- Carries the two limit switches of a manipulator's sliding boom.
- Fixed to the front face of a 20 mm steel saddle plate, below the boom.
- The boom's underside passes level. Each switch's bush must end 14 mm below it.
- Two strikers, 25 mm wide, run under the boom on lines 83 and 116 mm ahead of the saddle's face. Each works one switch.
- Switches: M12 x 1 bush, 22 mm long, plunger upward; body 30 x 18 mm below, long side along the boom. Each has a lock nut 6 mm high and 18 mm across flats.
- Load: allow for someone leaning on the end with 300 N.
- The space below is free.
- 40 a year.

Both switches stand in a row away from the saddle, so one flat shelf can hold them. Its top lies 14 mm below the boom, and each switch is screwed in until its bush is flush with it.

The shelf is 12 mm S235 plate. The thickness gives twelve turns of the fine thread and leaves 10 mm of bush below for the 6 mm lock nut. A person leaning on the end makes 300 N x 135 mm = 40 N m. At the welded root, 50 mm wide, that is 34 MPa.

The length of 135 mm leaves 19 mm beyond the outer switch, enough for its nut. The 50 mm width covers the 30 mm switch bodies. The two outer corners have 8 mm radii, as hands pass here.

It is laser-cut, tapped M12 x 1 at 83 and 116 mm, and welded on by its rear edge.

CAD program (CadQuery, mm):

```python
"""Switch shelf."""

import cadquery as cq

BLOCK_H = 42
COLUMN_W = 200
COLUMN_HALF = COLUMN_W / 2
LIFT_SEAT_H = 30
LIFT_RAIL_Y = -COLUMN_HALF - LIFT_SEAT_H
SWITCH_M = 12
SWITCH_SEAT = 12
SADDLE_T = 20
BLOCK_SEAT_DEPTH = 3
SADDLE_BACK = LIFT_RAIL_Y - BLOCK_H + BLOCK_SEAT_DEPTH
SADDLE_FACE = SADDLE_BACK - SADDLE_T
SHELF_W = 50
SHELF_OUT = 135
BOOM_SWITCH_Y = (-272, -305)


def make_switch_shelf():
    return (
        cq.Workplane("XY", origin=(0, -SHELF_OUT, 0))
        .box(SHELF_W, SHELF_OUT, SWITCH_SEAT, centered=(True, False, False))
        .edges("|Z and <Y")
        .fillet(8)
        .faces(">Z")
        .workplane(origin=(0, 0, 0))
        .pushPoints([(0, y - SADDLE_FACE) for y in BOOM_SWITCH_Y])
        .hole(SWITCH_M)
    )


result = make_switch_shelf()
```
